Two small sensor heads on a gripper need a guarded, adjustable seat, and their potted block needs a mount. Datum: on the outer face of the flat side plate behind, at mid-width and 0.2 mm below its bottom edge; x across, to the left as seen from outside, z up, depth outward from it.

- The plate is flat for x ±23, up to z = 65.5. 3 mm dowels stand 6 mm out at (-17.5, 16) and (0, 59).
- M5 x 70 screws pass at (±10, 60) and need 8 mm of thread that begins 43 mm behind the plate's face.
- A 4 mm steel tip, 2.2 mm proud, travels along x = 8 from z = 13.5 to 31.5.
- The heads are 17 x 9.5 x 6 mm, sense 4 mm from one end and have an M3 screw 11.5 mm from that end. They sense at z = 17.4 and 32, 3 mm off the plate, with 1.5 mm of adjustment either way.
- The block sits outside, on an M4 screw at (-5.5, 29) that enters 5.5 mm. Its neck, 12.7 x 6.7 mm, with two leads, points inward at (-5.5, 36.5).

Spatter is likely. 400 a year.

The heads sit end to end in one upright track at x = 8, noses toward each other. It is 9.6 mm wide for 9.5 mm heads, so they slide for setting but can't turn. At 9 mm deep it puts their faces 3 mm off the plate, 0.8 mm from the passing tip.

Round the track a wider room, 27 mm across and 7 mm deep, gives the leads space. They leave through a 13 x 7 mm slot, which also takes the block's neck and so keeps the block from turning on its single screw.

The body is 43 x 65 mm and 18.5 mm thick. Behind the track 9.5 mm remains for the blind M3 threads, and the M5 screws keep 70 - 18.5 - 43 = 8.5 mm of thread. Two dowel holes fix the position, so the settings survive removal.

It is milled from 6061-T6 bar, room side first, and anodised black. The closed outer wall keeps spatter off the heads.

The model, in FreeCAD:

```python
"""Sensor housing. y = 0 lies on the side plate and y runs outward; z = 0 is the brief's datum.
The height constants count up the gripper's stack from its mounting face, 90 mm below that datum."""

import FreeCAD as App
import Part
from FreeCAD import Vector

BASE_T = 9
BARREL_L = 49
ADAPTOR_T = 16
FLANGE_T = 16
Z_BARREL = BASE_T
Z_ADAPTOR = Z_BARREL + BARREL_L
Z_BODY = Z_ADAPTOR + ADAPTOR_T
Z_PLATE = Z_BODY + FLANGE_T
EDGE, LEAD = 0.4, 0.3  # broken edges, and the lead-in of small holes
PITCH = {3: 0.5, 4: 0.7, 5: 0.8, 6: 1, 8: 1.25}
CORE = {3: 2.5, 4: 3.3, 5: 4.2, 6: 5, 8: 6.8}
CLEAR = {3: 3.4, 4: 4.5, 5: 5.5, 6: 6.6, 8: 9}
RUN = 0.04
PEG_D = 3
PEG_HOLE = 7
STROKE = 17.5
RESERVE = 1.5  # the part of the steel tip's travel that lies below Z_CAM
LIFT = STROKE - RESERVE
CAM_X = 8
Z_CAM = 105
UPPER_X, Z_UPPER = 10, 150
HOUSING_PEGS = [(-17.5, 106), (0, 149)]  # dowels of the sensor housing
HOUSING_W, HOUSING_T, HOUSING_H, HOUSING_CORNER = 43, 18.5, 65, 1.5
ROOM_W, ROOM_Z, ROOM_DEPTH, ROOM_R = 27, (91.5, 139.5), 7, 3.5
TRACK_W, TRACK_Z, TRACK_DEPTH, TRACK_R = 9.6, (92, 138.5), 9, 2.2  # the heads slide in it and cannot turn
HEAD_SCREW_X = -7.5
HEAD_TAP = 6.3
HEADS = [(Z_CAM + 2.4, 1), (Z_CAM + LIFT + 1, -1)]  # gripped and open: where each senses, and the way its nose points
HEAD_SCREWS = [z + way * HEAD_SCREW_X for z, way in HEADS]
LEAD_AT, LEAD_SLOT = (-5.5, 126.5), (13, 7)  # way of the heads and their leads
SENSOR_SCREW = (-5.5, 119)
SENSOR_TAP = 7
UPPERS = [(side * UPPER_X, Z_UPPER) for side in (1, -1)]
TO_Y = Vector(0, 1, 0)  # the way the mouth of a hole faces
FROM_Y = Vector(0, -1, 0)


def drill_depth(thread, depth):
    return depth + 3 * PITCH[thread]


def sunk(d, depth, mouth, facing, lead=LEAD):
    """A hole with a lead-in."""
    inward = facing * -1
    hole = Part.makeCylinder(d / 2, depth, mouth, inward)
    return hole.fuse(Part.makeCone(d / 2 + lead, d / 2, lead, mouth, inward))


def tapped(thread, depth, mouth, facing):
    """A blind tapped hole."""
    core = Part.makeCylinder(CORE[thread] / 2, drill_depth(thread, depth), mouth, facing * -1)
    return sunk(thread, depth, mouth, facing).fuse(core)


def upright(width, span, radius, foot, depth, x=0):
    """A round-cornered pocket from y = 0 between two heights of the stack, in a piece that stands at foot."""
    block = Part.makeBox(width, depth, span[1] - span[0], Vector(x - width / 2, 0, span[0] - foot))
    return block.makeFillet(radius, [e for e in block.Edges if e.BoundBox.YLength > depth / 2])


def slot(length, width, x, z, depth):
    """A round-ended opening from y = 0."""
    r = width / 2
    left, right = x - length / 2 + r, x + length / 2 - r
    a, b = Vector(left, 0, z - r), Vector(right, 0, z - r)
    c, d = Vector(right, 0, z + r), Vector(left, 0, z + r)
    outline = Part.Wire([
        Part.LineSegment(a, b).toShape(),
        Part.Arc(b, Vector(right + r, 0, z), c).toShape(),
        Part.LineSegment(c, d).toShape(),
        Part.Arc(d, Vector(left - r, 0, z), a).toShape(),
    ])
    return Part.Face(outline).extrude(Vector(0, depth, 0))


def sensor_room():
    return upright(ROOM_W, ROOM_Z, ROOM_R, Z_PLATE, ROOM_DEPTH)


def head_track():
    return upright(TRACK_W, TRACK_Z, TRACK_R, Z_PLATE, TRACK_DEPTH, CAM_X)


housing = Part.makeBox(HOUSING_W, HOUSING_T, HOUSING_H, Vector(-HOUSING_W / 2, 0, 0))
corners = [e for e in housing.Edges
           if e.BoundBox.ZLength > HOUSING_H / 2 and e.CenterOfMass.y > HOUSING_T / 2]
housing = housing.makeChamfer(HOUSING_CORNER, corners)
ends = [e for e in housing.Edges
        if e.BoundBox.XLength > HOUSING_W / 2 and e.CenterOfMass.y > HOUSING_T / 2]
housing = housing.makeChamfer(EDGE, ends)

housing = housing.cut(sensor_room())
room_mouth = [e for e in housing.Edges
              if abs(e.CenterOfMass.y) < 1e-4
              and abs(e.CenterOfMass.x) < HOUSING_W / 2 - 1
              and 1 < e.CenterOfMass.z < HOUSING_H - 1]
housing = housing.makeChamfer(EDGE, room_mouth)
housing = housing.cut(head_track())
housing = housing.cut(slot(*LEAD_SLOT, LEAD_AT[0], LEAD_AT[1] - Z_PLATE, HOUSING_T))

for x, z in UPPERS:
    housing = housing.cut(sunk(CLEAR[5], HOUSING_T, Vector(x, HOUSING_T, z - Z_PLATE), TO_Y))
for x, z in HOUSING_PEGS:
    housing = housing.cut(sunk(PEG_D + RUN, PEG_HOLE, Vector(x, 0, z - Z_PLATE), FROM_Y))
for z in HEAD_SCREWS:
    housing = housing.cut(tapped(3, HEAD_TAP, Vector(CAM_X, TRACK_DEPTH, z - Z_PLATE), FROM_Y))
housing = housing.cut(
    tapped(4, SENSOR_TAP, Vector(SENSOR_SCREW[0], HOUSING_T, SENSOR_SCREW[1] - Z_PLATE), TO_Y))

result = housing.removeSplitter()
Part.show(result)
```
